In the lift of a laboratory robot, this part ties the carriage to one run of an endless HTD 3M belt, 9 mm wide with a 1.2 mm back, whose smooth side lies on a carriage pad 18 mm high. Taking the belt's inboard edge and the pad's mid-height as datum, two M3 screws come through the pad 12.5 mm outboard and 4.5 mm above and below, and stand 5.8 mm out of its face; the guide's block is 1 mm inboard of the datum, the tower's wall 17 mm outboard, the belt's other run 23.4 mm behind the pad, and the pulley flanges come within 13.4 mm above and below at the ends of travel. The lift motor can stall at 2.4 Nm on an 11.5 mm pitch radius, which pulls the belt with 209 N, and 200 clamps are needed a year for indoor use at 4 to 40 °C.

The belt must not creep under 209 N, so the clamp grips it by its teeth. Of its seven grooves at 3 mm pitch, the five whole ones share the pull: 209/5 = 42 N a tooth, or 42/(9 × 1.2) = 3.9 MPa on the flank. That is little for aluminium, and at 200 a year the block is milled from 6061 and anodised.

It measures 16 × 18 mm and is 5 mm thick, which fits between guide block and tower wall and stays clear of the pulleys at both ends of travel. The grooves are 1.9 mm wide and 1.2 mm deep, open at one side, with rounded inner corners for a small end mill.

The outer two grooves are there so that the plate seats on the belt. Their teeth stand 9 mm above and below the middle, just at the plate's ends: with five grooves each end would land on half a tooth, 0.95 mm wide and up to 1.2 mm high. So these two are centred on the ends and run out through them.

Both screws stand beside the belt, so the plate would tip if only the belt held it up. A foot under the screws prevents this. It is 1.0 mm high against the belt's 1.2 mm back, and the 0.2 mm left over makes the screws squeeze the belt first. The M3 threads run through plate and foot, 6 mm in all.

CAD program (CadQuery, mm):

```python
"""Belt clamp.

Origin: the belt's inboard edge, the pad's mid-height and the plate's face on the belt, 1.2 behind the pad.
X points outboard, Y up and Z to the pad. The screws' places are counted from the tower's middle and the
guide block's underside, from which the belt's edge is at 18 and the pad's mid-height at 14.
"""

import cadquery as cq

BELT_X, LIFT_BELT = 18, 1.2  # belt's inboard edge from the tower's middle; back of the HTD 3M belt

clamp = cq.Workplane("XY").center(8, 0).rect(16, 18).extrude(-5).edges("|Z").fillet(1)
ledge = cq.Workplane("XY").center(13, 0).rect(6, 18).extrude(LIFT_BELT - 0.2).edges("|Z").fillet(1)

# HTD 3M teeth; the outer two grooves run out through the plate's ends
teeth = (
    cq.Workplane("XY")
    .center(3.8, 0)
    .rarray(1, 3, 1, 7)
    .rect(11.6, 1.9)
    .extrude(-1.2)
    .edges("|Z")
    .fillet(0.85)
)

result = (
    clamp.union(ledge)
    .cut(teeth)
    .faces(">Z")
    .workplane(origin=(0, 0, 0))
    .pushPoints([(30.5 - BELT_X, z - 14) for z in (9.5, 18.5)])
    .hole(3)
)
```
